The load basket of a top-loading steriliser is lifted straight up out of a deep chamber, with one hand on each side. Design the handle; two are fitted, opposite each other.

- Basket wall: stainless 304, 0.8 mm thick, 323.4 mm inside diameter. The top 42 mm are plain; below that the wall is slotted.
- A drum of 260 mm diameter must pass between the handles.
- With the lid shut there are 110 mm of free height above the wall's top edge.
- Four fingers in a glove must fit under the grip.
- The full basket weighs about 120 N, an estimate, so each handle carries 60 N.
- Steam to 126 °C in every cycle, monthly descaling, bare or gloved hands.
- Yearly need: 4,000.

A bent wire does this job with no joints in the grip. I use 5 mm stainless 304 wire, bent into a square-cornered U and tumbled smooth for bare hands.

The legs stand 125 mm apart between centres, which leaves 120 mm for the fingers. The grip's underside is 47.5 mm above the wall's edge. Corners of 15 mm radius leave 95 mm of straight grip.

The glove sets that width. A large hand is about 95 mm across the knuckles and a heat-proof glove adds about 20 mm, so four gloved fingers need about 115 mm. Legs 100 mm apart would leave only 95 mm, some 20 mm short.

Each leg lies against the inside of the wall for 25 mm and is welded there, within the plain band. Because the U is flat and the wall is round, the grip runs 146 mm from the basket's axis. The two handles are then 288 mm apart, and the 260 mm drum passes.

If 60 N pulled at the middle of a freely supported grip, the moment would be 60 x 125 / 4 = 1,875 N mm, or 153 MPa in 5 mm wire. A 4 mm wire would reach 298 MPa, above the 210 MPa yield of 304.

The part in OpenSCAD (millimetres):

```openscad
// Basket handle. z = 0 is at the lower ends of the legs; the wall's top edge is at z = 25.

$fn = 96;

WIRE_D = 5;
HANDLE_W = 125;
HANDLE_H = 75;
HANDLE_R = 15;

// Stations along the wire: [y, z, direction to the outside of the bend]
function bend(y, z, from) = [
    for (i = [0 : $fn / 4])
        let (a = from - 360 * i / $fn)
        [y + HANDLE_R * cos(a), z + HANDLE_R * sin(a), a]
];

HANDLE_PATH = concat(
    [[-HANDLE_W / 2, 0, 180]],
    bend(-HANDLE_W / 2 + HANDLE_R, HANDLE_H - HANDLE_R, 180),
    bend(HANDLE_W / 2 - HANDLE_R, HANDLE_H - HANDLE_R, 90),
    [[HANDLE_W / 2, 0, 0]]
);

// Round wire of diameter d swept along a path in the YZ plane
module wire(path, d) {
    n = $fn;
    last = len(path) - 1;
    points = [
        for (p = path, j = [0 : n - 1])
            let (t = 360 * j / n, s = d / 2 * sin(t))
            [d / 2 * cos(t), p[0] + s * cos(p[2]), p[1] + s * sin(p[2])]
    ];
    sides = [
        for (i = [0 : last - 1], j = [0 : n - 1])
            let (k = (j + 1) % n)
            [i * n + j, i * n + k, (i + 1) * n + k, (i + 1) * n + j]
    ];
    start_cap = [for (j = [n - 1 : -1 : 0]) j];
    end_cap = [for (j = [0 : n - 1]) last * n + j];
    polyhedron(points, concat([start_cap], sides, [end_cap]), convexity = 4);
}

wire(HANDLE_PATH, WIRE_D);
```
